Between a vertical slide and a removable glue head sits this part, which must let heads be exchanged without setting them up again. The datum is the slide's centreline at its top edge, x to the right and z up. The slide offers two flat strips, from 33.5 to 48 mm either side, with M4 threads at x = ±41 from z = -12.5 downward at 31 mm pitch. The head's flat back covers x = -44 to 20 below z = -72. It has two 6 mm pins that project 8 mm, at (-34, -153) and (10, -99), whose distance may vary slightly, and clearance holes for M5 at x = -34 and 10, z = -135 and -171. The head weighs up to 60 N, acting 36 mm in front of its mounting face. A neighbouring head can come within 51 mm of the centreline when one of the two overruns. 120 a year are needed.

The weight gives only 60 N x 36 mm = 2.2 N m, so flatness and pin position rule. I mill the plate from 6061-T6 and cut both pin seats in one set-up.

It is 96 mm wide, covering the slide's strips and staying 3 mm short of the neighbour unless both overrun at once, 180 mm high and 8 mm thick. Eight M4 screws hold it, in the upper four rows. Some lie behind the head, so all are sunk 4.5 mm, which hides their 4 mm heads.

The pin at (-34, -153) gets a reamed 6.02 mm hole. The other gets a slot of the same width, pointing at the first and with 1 mm of float each way. It fixes the angle but ignores variation in pin distance, so any left-hand head drops on. But the pins' 8 mm is just the plate's thickness, and the slide's strip lies right behind the one at (-34, -153): if that pin stands any prouder, it holds the head off the plate. I therefore ask the head's designer to press both pins in 1 mm deeper, to project 7 mm, so that they end 1 mm short of the plate's back. A head whose pins still project 8 mm has no room to spare here.

Four M5 threads through the full thickness clamp the head. There is one more M5 thread at (4, -66).

The part in build123d (millimetres):

```python
"""Left Z plate."""

from build123d import *

def grid(us, vs):
    return [(u, v) for u in us for v in vs]


def both(offset, middle=0):
    return (middle - offset, middle + offset)


LEFT, RIGHT = SIDES = (-1, 1)
PITCH = {3: 0.5, 4: 0.7, 5: 0.8, 6: 1, 8: 1.25, 16: 2}
TAP_DRILL = {3: 2.5, 4: 3.3, 5: 4.2, 6: 5, 8: 6.8, 16: 14}
CLEARANCE = {3: 3.4, 4: 4.5, 5: 5.5, 6: 6.6, 8: 9}
COUNTERBORE = {3: 6.2, 4: 8, 5: 10}
LEAD_IN = 0.5
PIN_SLIP = 6.02
PIN_FLOAT = 1  # each way along a dowel's slot
Z_PLATE = (96, 180, 8)
EAR_X = 41
EAR_ROWS = [-12.5 - 31 * k for k in range(6)]
VALVE_X = 12
HEAD_ROWS, HEAD_COLUMNS = [-99 - 18 * k for k in range(5)], both(22, VALVE_X)
HEAD_SCREWS, HEAD_PINS = grid(HEAD_COLUMNS, HEAD_ROWS[2::2]), [(HEAD_COLUMNS[1], HEAD_ROWS[3]), (HEAD_COLUMNS[0], HEAD_ROWS[0])]
WAY = {"+X": (1, 0, 0), "-X": (-1, 0, 0), "+Y": (0, 1, 0), "-Y": (0, -1, 0), "+Z": (0, 0, 1), "-Z": (0, 0, -1)}
CENTRE, CUT = [(0, 0)], Mode.SUBTRACT


def point(axis, level, uv):
    k = "XYZ".index(axis[-1])
    return Vector(*uv[:k], level, *uv[k:2])


def on(face, level, pattern=CENTRE):
    """Places on a face, with their z pointing out of it."""
    return [Plane(point(face, level, uv), z_dir=WAY[face]).location for uv in pattern]


def handed(pattern, side):
    return [(side * a, *rest) for a, *rest in pattern]


def rectangle(us, vs, r=0):
    return [(us[0], vs[0], r), (us[1], vs[0], r), (us[1], vs[1], r), (us[0], vs[1], r)]


def prism(axis, span, corners, mode=Mode.ADD):
    """Sketches the corners (u, v, and a fillet radius if any) and extrudes them along the axis."""
    sketch = Face(Wire.make_polygon([point(axis, min(span), c) for c in corners]))
    for c in corners:
        if len(c) > 2 and c[2]:
            sketch = sketch.fillet_2d(c[2], [sketch.vertices().sort_by_distance(point(axis, min(span), c))[0]])
    extrude(sketch, abs(span[1] - span[0]), dir=WAY["+" + axis], mode=mode)


def holes(d, depth, places):
    with Locations(*places):
        Cylinder(d / 2, depth, align=(Align.CENTER, Align.CENTER, Align.MAX), mode=CUT)


def sinks(d, mouth, places):
    with Locations(*places):
        Cone(d / 2, mouth / 2, (mouth - d) / 2, align=(Align.CENTER, Align.CENTER, Align.MAX), mode=CUT)


def seats(d, depth, places):
    holes(d, depth, places)
    sinks(d, d + 2 * LEAD_IN, places)


def tapped(m, depth, places, blind=False):
    holes(m, depth, places)
    if blind:
        holes(TAP_DRILL[m], depth + 2 * PITCH[m], places)


def cleared(m, depth, places, counterbore=0, countersunk=False):
    holes(CLEARANCE[m], depth, places)
    if counterbore:
        holes(COUNTERBORE[m], counterbore, places)
    if countersunk:
        sinks(CLEARANCE[m], 2.24 * m, places)


def slot_ends(face, level, pins):
    """The end centres of the second dowel's slot, which points at the first dowel."""
    first, second = (point(face, level, uv) for uv in pins)
    return [second + (first - second).normalized() * reach for reach in both(PIN_FLOAT)]


def dowel_slot(depth, face, level, pins):
    """The second dowel only clocks the piece, so the distance between the two may scatter."""
    a, b = slot_ends(face, level, pins)
    mouth = Plane((a + b) / 2, b - a, WAY[face])
    for width, deep, taper in ((PIN_SLIP, depth, 0), (PIN_SLIP + 2 * LEAD_IN, 2 * LEAD_IN, 45)):
        with BuildSketch(mouth, mode=Mode.PRIVATE) as sketch:
            SlotCenterToCenter(2 * PIN_FLOAT, width)
        extrude(sketch.sketch, -deep, taper=taper, mode=CUT)


side = LEFT

(w, h, t), pins = Z_PLATE, handed(HEAD_PINS, side)
with BuildPart() as plate:
    prism("Y", (-t, 0), rectangle(both(w / 2), (-h, 0), 2))
    cleared(4, t, on("-Y", -t, grid(both(EAR_X), EAR_ROWS[:4])), counterbore=4.5)
    tapped(5, t, on("-Y", -t, handed(HEAD_SCREWS + [(-4, -66)], side)))
    seats(PIN_SLIP, t, on("-Y", -t, pins[:1]))  # hole and slot for the head plate's dowels
    dowel_slot(t, "-Y", -t, pins)

result = plate.part
```
